The end faces of a wheel's battery show bare, live links. Each face needs a cover; one shape should serve both. Angles are round the wheel's axis, 270° down.

- Links lie between radii 51 and 102 mm, from about 142° to 398°, just below a flat plastic face. On the front face the battery's plus tab, just as bare and live, reaches radius 103.5 mm.
- Three screw points break that face, on radius 77 at 202.5°, 270° and 337.5°. Each has a 10 mm post on one side of the pack and a 9 mm washer on the other.
- Two 3.2 mm leads rise from the front face, at radius 95, 146.25° and radius 60, 151.9°.
- Behind the rear face a plastic lid is only 1.5 mm away; nothing may rattle there.
- Small cable clips are stuck on the front one.
- 4,000 a year.

The cover has to insulate and fill a 1.5 mm gap without hard contact, so it is self-adhesive foam, 1.5 mm thick.

It is one ring sector, from 46 to 106 mm radius over 258°, which overlaps the links all round. For the links alone 104 mm would do, but that covers the plus tab by only 0.5 mm, and a pad placed by hand can stray further than that; 106 mm covers it by 2.5 mm. Three 12 mm holes clear posts and washers. Two 10 mm holes let the leads out with room to bend. Round each 3.2 mm lead the live tab below stays bare, within reach of a loose screw or a tool, so neutral-cure silicone must fill both holes once the leads lie in their clips.

On the rear face the lead holes serve no purpose, and under each a live link lies bare. They open only toward the plastic lid and free space, but a loose screw or a tool could still reach the metal, so a 16 mm patch of polyimide tape closes each hole before the pack goes in. With these patches the same piece can be used there. That halves the tools: one steel-rule die cuts every pad. Corners are rounded 3 mm, since sharp foam corners lift first.

The model, in FreeCAD, leaves out the silicone and the tape patches:

```python
"""Pack pad."""

import math

import FreeCAD as App
import Part
from FreeCAD import Vector

outer_arc, inner_arc = (95, 12, 22.5), (60, 8, 33.75)  # radius, cells, pitch
pillars = [(77, 202.5), (77, 270), (77, 337.5), (101, 47), (101, 133)]
fin_r = 5
seat_lead = 1
pack_pad_radii, pack_pad_span, pack_pad_t, pack_pad_hole_d = (46, 106), 258, 1.5, 10  # reaches 2.5 past the plus tab


def polar(r, angle):
    return Vector(r * math.cos(math.radians(angle)), r * math.sin(math.radians(angle)), 0)


def arc_of_cells(r, count, pitch):
    return [polar(r, 270 + pitch * (k - (count - 1) / 2)) for k in range(count)]


cells = arc_of_cells(*outer_arc) + arc_of_cells(*inner_arc)[::-1]  # in series, from plus to minus
pillar_places = [polar(*p) for p in pillars]


def sector(r0, r1, middle, span, corner, thickness):
    """A ring sector with round corners."""
    start, end = middle - span / 2, middle + span / 2
    outline = Part.Wire([
        Part.Arc(polar(r1, start), polar(r1, middle), polar(r1, end)).toShape(),
        Part.LineSegment(polar(r1, end), polar(r0, end)).toShape(),
        Part.Arc(polar(r0, end), polar(r0, middle), polar(r0, start)).toShape(),
        Part.LineSegment(polar(r0, start), polar(r1, start)).toShape(),
    ])
    solid = Part.Face(outline).extrude(Vector(0, 0, thickness))
    upright = [e for e in solid.Edges if abs(e.Vertexes[0].Z - e.Vertexes[-1].Z) > thickness / 2]
    return solid.makeFillet(corner, upright)


pad = sector(*pack_pad_radii, 270, pack_pad_span, 3, pack_pad_t)
holes = [Part.makeCylinder(fin_r + seat_lead, pack_pad_t, p) for p in pillar_places[:3]]
# for the leads; on the rear face, tape closes these holes
holes += [Part.makeCylinder(pack_pad_hole_d / 2, pack_pad_t, p) for p in (cells[0], cells[-1])]

result = pad.cut(holes)
Part.show(result)
```
